- Job: carries a rubber tyre, 32 diameter and 20 wide, on a gearmotor's shaft.
- Datum: the gearbox's end face, outward positive, mm.
- Shaft: 3 diameter, reaching out to 15.3, with a flat that leaves 2.5, from 2 outward.
- The shaft's front bush ends in a boss, 5 diameter and 0.5 high. The wheel has no other bearing, so its load should stay close to the bush.
- The gearbox is 15.5 in diameter and reaches back 13, to a fixed clamp.
- Loads: 17 mN m of drive, 1.3 N of weight, 50 N pushed inward in a crash.
- The wheel must come off with a hand key.
- Indoors; 400 a year.

The overhang shapes this part. A recess 17.2 mm across and 5.2 mm deep lets the hub swallow 4.7 mm of the gearbox, with 0.5 mm left at the end and 0.85 mm all round. The bush then lies under the tread. A coned mouth on the bore clears the boss.

It is turned from 6061, 26.5 mm in diameter and 21.5 mm long, which leaves 2.75 mm for the tyre. I leave it solid: about 27 g, heavier than it need be, but simple to make.

The 3 mm bore runs the full length of the flat. An M3 thread from the side takes a set screw that bears on it; 17 mN m is only about 11 N at the shaft's surface. Beyond the thread the hole opens to 3.4 mm for the screw and its key. The tyre covers this place, so it needs the same 3.4 mm hole in line.

A groove 3 mm wide and 0.5 mm deep keys the tyre. The outer face is dished, with nine drilled dimples.

The part in OpenSCAD (millimetres):

```openscad
// Hub. z runs outward from its inner face, which lies 4.7 inboard of the gearbox's end face.

$fn = 96;

M3 = 3;
SHAFT_D = 3;
HUB_D = 26.5;
HUB_L = 21.5;
HUB_EDGE = 0.4;
RECESS_D = 17.2;  // 0.5 clear of the gearbox
RECESS_DEPTH = 5.2;
DISH_D = 21.5;
DISH_DEPTH = 1.3;
BORE_EDGE = 0.3;
BORE_MOUTH = 1.5;  // the mouth leads the shaft in and clears the gearbox's boss
DIMPLE_D = 2.4;
DIMPLE_R = 7.5;
DIMPLE_STEP = 25;
DIMPLE_DEPTH = 2.2;  // depth from the rim to the point
DRILL_POINT = 118;
DIMPLE_ANGLES = [for (group = [60, 180, 300], k = [-1, 0, 1]) group + k * DIMPLE_STEP];
KEY_GROOVE_W = 3;  // the tyre is moulded into it
KEY_GROOVE_DEPTH = 0.5;
KEY_GROOVE_Z = 8;
SET_SCREW_Z = 15;
KEY_WAY_D = 3.4;
THREAD_TOP_R = 8;

rim = HUB_D / 2;
recess = RECESS_D / 2;
bore = SHAFT_D / 2;

function tip(d) = d / 2 / tan(DRILL_POINT / 2);

// a drilled hole, its point below z = 0
module drill(d, length) {
    rotate_extrude()
        polygon([[0, -tip(d)], [d / 2, 0], [d / 2, length], [0, length]]);
}

module profile() {
    difference() {
        polygon([
            [recess + HUB_EDGE, 0], [rim - HUB_EDGE, 0], [rim, HUB_EDGE],
            [rim, HUB_L - HUB_EDGE], [rim - HUB_EDGE, HUB_L],
            [DISH_D / 2, HUB_L], [bore, HUB_L - DISH_DEPTH],
            [bore, RECESS_DEPTH + BORE_MOUTH], [bore + BORE_MOUTH, RECESS_DEPTH],
            [recess, RECESS_DEPTH], [recess, HUB_EDGE]
        ]);
        translate([rim - KEY_GROOVE_DEPTH, KEY_GROOVE_Z])
            square([2 * KEY_GROOVE_DEPTH, KEY_GROOVE_W]);
    }
}

difference() {
    rotate_extrude() profile();

    for (angle = DIMPLE_ANGLES)
        rotate([0, 0, angle])
            translate([DIMPLE_R, 0, HUB_L - DIMPLE_DEPTH + tip(DIMPLE_D)])
                drill(DIMPLE_D, DIMPLE_DEPTH);

    // M3 for the set screw
    translate([0, 0, SET_SCREW_Z]) rotate([0, 90, 0]) {
        translate([0, 0, BORE_EDGE])
            cylinder(d = M3, h = rim);
        translate([0, 0, THREAD_TOP_R + tip(KEY_WAY_D - M3)])
            drill(KEY_WAY_D, rim);
    }
}
```
